Two brittle ring magnets need a carrier on the shaft of a servo motor that runs at up to 4000 rpm with peaks of 5.7 N m. Distances run from the shaft's collar.

- Shaft seat: 20.04 h5, plain, without a keyway. The collar is 24 mm across.
- Magnets: 39 mm outside, 32.1 mm inside, 32 mm long each, together from 5 to 69 mm. They are bonded on with an elastic adhesive that needs 0.1 to 0.2 mm all round.
- The carrier closes the magnets' field on the inside.
- Free length: 85 mm.
- The finished rotor is balanced in two planes by taking metal away, never from the magnets.
- 20,000 a year.

The field has to pass through it, so it is steel, in a free-cutting grade because it is turned from bar. The bore and magnet seat are cut in one chucking, which keeps the magnets true to the shaft.

A 20 H7 bore on the 20.04 h5 seat gives 0.010 to 0.040 mm of interference. At the least that makes 32 MPa, and with a friction of only 0.05 it carries 0.05 x 32 x π x 20² x 73 / 2, about 70 N m. So no key is needed, and no keyway upsets the balance.

The magnet seat is 31.8 mm across, for an adhesive line of 0.15 mm. A 34.6 mm lip stops the first ring 5 mm from the collar. Lip and far end each stand out 5 mm beyond the magnets as balancing lands, thick enough for radial holes 4 mm deep. That makes the core 74 mm long.

The part in CadQuery (millimetres):

```python
"""Rotor core."""

import cadquery as cq

LEAD_IN = 0.5
LAMINATIONS = 128
LAMINATION_T = 0.5
STACK_L = LAMINATIONS * LAMINATION_T
CORE_D = 31.8
CORE_BORE_D = 20
CORE_LIP_D = 34.6  # the magnets stop on it
BALANCE_L = 5
CORE_L = STACK_L + 2 * BALANCE_L

bore_r, r, lip_r = CORE_BORE_D / 2, CORE_D / 2, CORE_LIP_D / 2
core = (
    cq.Workplane("XZ")
    .polyline([
        (bore_r + LEAD_IN, 0), (lip_r - LEAD_IN, 0), (lip_r, LEAD_IN), (lip_r, BALANCE_L), (r, BALANCE_L),
        (r, CORE_L - LEAD_IN), (r - LEAD_IN, CORE_L), (bore_r + LEAD_IN, CORE_L), (bore_r, CORE_L - LEAD_IN), (bore_r, LEAD_IN),
    ])
    .close()
    .revolve(360, (0, 0, 0), (0, 1, 0))
)

result = core
```
